- Closes the motor side of a robot's elbow housing.
- Datum: joint axis (0, 0) in the housing's flat rim; x and z in mm.
- The rim's outline is a belt round circles (x, z, R): (14, −66, 40), (0, 0, 83), (32, 14, 54), (−6, 51, 50), hollow (−51, 113, 25), (−112, 75, 36), hollow (−111, −13, 23), (−28, −27, 59).
- M5 threads at (31, 72), (61, −45), (−37, −80), (−121, 47).
- A gasket keeps the cover 1 mm off the rim.
- The motor's end, Ø76 on the axis, stands 14 mm out of the rim. Its plugs stand 3 mm out.
- Knocks from castings, grit, coolant mist; removed to reach the motor.
- 150 a year.

The lobed outline and the knocks call for a stiff shell in one piece. Pressing tools don't pay at 150 a year, so it is sand cast in A356, with only the rim, holes and screw seats machined.

It is a pan 30 mm deep with 4.5 mm walls. With the 1 mm gasket that leaves 12.5 mm over the motor's end. A 5 mm skirt stands on the rim. From there a bevel of about 45° runs up to the top: it draws easily from the sand and gives castings no square edge to catch.

The four screws sit 6 mm above the rim, in hollows that open to the edge. Heads and key thus have room within the bevel, and bosses under the hollows carry the load to the rim. Seven shallow creases run up the bevel.

CAD program (CadQuery, mm):

```python
"""Elbow cover. The joint axis is at x = y = 0, and y is the housing's z.
z = 0 is the cover's own rim, 1 mm off the housing's, and z points away from the housing."""

import math
import cadquery as cq

Z = cq.Vector(0, 0, 1)
DRAFT = math.tan(math.radians(1.2))
STOCK = 2  # on the faces of castings that are machined
PRINT = 25  # a cover's core stands out into the mould by half of this
COVER_WALL = 4.5
RIM_INSET = 7  # a cover's screws from its edge
CLEARANCE = {3: 3.4, 4: 4.5, 5: 5.5, 6: 6.6, 8: 9, 10: 11, 12: 13.5}
COVER_BEVEL, COVER_SKIRT, SCREW_SEAT = 25, 5, 6
COVER_DEPTH = COVER_SKIRT + COVER_BEVEL
FLUTE_R = 7.5
LOBES = [(14, -66, 40), (0, 0, 83), (32, 14, 54), (-6, 51, 50), (-51, 113, -25), (-112, 75, 36), (-111, -13, -23), (-28, -27, 59)]
LOBE_SCREWS = [(31, 72), (61, -45), (-37, -80), (-121, 47)]
LOBE_CREASES, CREASE_R, CREASE_DEPTH = [(-3, 100), (82, -11), (48, -86), (-2, -102), (-72, -67), (-109, 20), (-93, 104)], 20, 2.5  # hollows in the cover's bevel, where its lobes run into its round


def polar(radius, angle):
    return cq.Vector(radius * math.cos(math.radians(angle)), radius * math.sin(math.radians(angle)), 0)


def contour(circles, inset=0, z=0):
    """The outline that a belt takes round the circles, moved inward by inset."""
    wheels = [(cq.Vector(x, y, z), r - inset) for x, y, r in circles]
    spans = list(zip(wheels, wheels[1:] + wheels[:1]))
    normals = [math.degrees(math.atan2((q - p).y, (q - p).x) - math.acos((r - s) / (q - p).Length)) for (p, r), (q, s) in spans]
    edges = []
    for k, ((p, r), (q, s)) in enumerate(spans):
        come, go = normals[k - 1], normals[k]
        sweep = (go - come) % 360 if r > 0 else -((come - go) % 360)
        if 1e-6 < abs(sweep) < 359.999:
            edges.append(cq.Edge.makeThreePointArc(*(p + polar(r, come + sweep * t) for t in (0, 0.5, 1))))
        edges.append(cq.Edge.makeLine(p + polar(r, go), q + polar(s, go)))
    return cq.Wire.assembleEdges(edges)


def nearest(wire, point):
    """The point of an outline of lines and arcs that is closest to the given one."""
    feet = []
    for edge in wire.Edges():
        start, end = edge.startPoint(), edge.endPoint()
        if edge.geomType() == "CIRCLE":
            center = edge.arcCenter()
            foot = center + (point - center).normalized() * edge.radius()
        else:
            along = (end - start).normalized()
            foot = start + along * (point - start).dot(along)
        feet += [start, end]
        if edge.distance(cq.Vertex.makeVertex(*foot.toTuple())) < 1e-6:
            feet.append(foot)
    return min(feet, key=lambda foot: (foot - point).Length)


def tapered(circles, *levels):
    """A ruled body through one outline at several (height, inset)."""
    return cq.Solid.makeLoft([contour(circles, inset, h) for h, inset in levels], True)


def scallops(outline, screws, floor, top):
    """A hollow in the bevel for each screw's head, open to the edge."""
    edge, hollows = contour(outline), []
    for x, y in screws:
        screw = cq.Vector(x, y, 0)
        way = (nearest(edge, screw) - screw).normalized() * RIM_INSET
        hollows.append(tapered([(x, y, FLUTE_R), (x + way.x, y + way.y, FLUTE_R)], (floor, 0), (top, (floor - top) * DRAFT)))
    return hollows


def creased(outline, creases, depth, bevel, skirt, wall=0):
    """A shallow hollow up the bevel from each of those places on the edge."""
    edge, inner, hollows = contour(outline), contour(outline, bevel), []
    for x, y in creases:
        foot = nearest(edge, cq.Vector(x, y, 0))
        inward = nearest(inner, foot) - foot
        slope = inward + Z * (depth - skirt)
        lift = slope.cross(Z.cross(inward)).normalized() * (CREASE_R - CREASE_DEPTH)
        hollows.append(cq.Solid.makeCylinder(CREASE_R + wall, 2 * slope.Length, foot + Z * skirt + lift - slope * 0.5, slope))
    return hollows


def cover_body(outline, screws, depth, bevel, skirt, creases):
    """A pan with a skirt and a broad bevel, its rim on z = 0."""
    body = cq.Workplane(obj=tapered(outline, (-STOCK, 0), (skirt, 0.1 + skirt * DRAFT), (depth, bevel)))
    body = body.edges(">Z").fillet(3)
    for hollow in scallops(outline, screws, SCREW_SEAT + STOCK, depth + 1) + creased(outline, creases, depth, bevel, skirt):
        body = body.cut(hollow)
    return body


def cover_room(outline, screws, depth, bevel, skirt, creases):
    slope = bevel / (depth - skirt)
    inset = COVER_WALL * math.hypot(1, slope)
    room = cq.Workplane(obj=tapered(
        outline,
        (-PRINT / 2, inset),
        (skirt + 1, inset + 0.9),
        (depth - COVER_WALL, inset + slope * (depth - COVER_WALL - skirt)),
    ))
    room = room.edges(">Z").fillet(2.5)
    boss_r, length = FLUTE_R + 3.5, depth + PRINT
    bosses = [cq.Solid.makeCone(boss_r, boss_r + DRAFT * length, length, cq.Vector(x, y, -PRINT / 2), Z) for x, y in screws]
    for solid in bosses + creased(outline, creases, depth, bevel, skirt, COVER_WALL):
        room = room.cut(solid)
    return room


def bevelled_cover(*sizes):
    outline, screws = sizes[:2]
    cover = cover_body(*sizes).cut(cover_room(*sizes))

    box = contour(outline).BoundingBox()
    rim = (
        cq.Workplane("XY", origin=(box.center.x, box.center.y, 0))
        .rect(box.xlen + 24, box.ylen + 24)
        .extrude(-6)
    )
    screw_holes = cq.Workplane("XY").pushPoints(screws).circle(CLEARANCE[5] / 2).extrude(SCREW_SEAT + 3)
    screw_seats = cq.Workplane("XY").workplane(offset=SCREW_SEAT).pushPoints(screws).circle(11 / 2).extrude(3)
    return cover.cut(rim).cut(screw_seats).cut(screw_holes)


result = bevelled_cover(LOBES, LOBE_SCREWS, COVER_DEPTH, COVER_BEVEL, COVER_SKIRT, LOBE_CREASES)
```
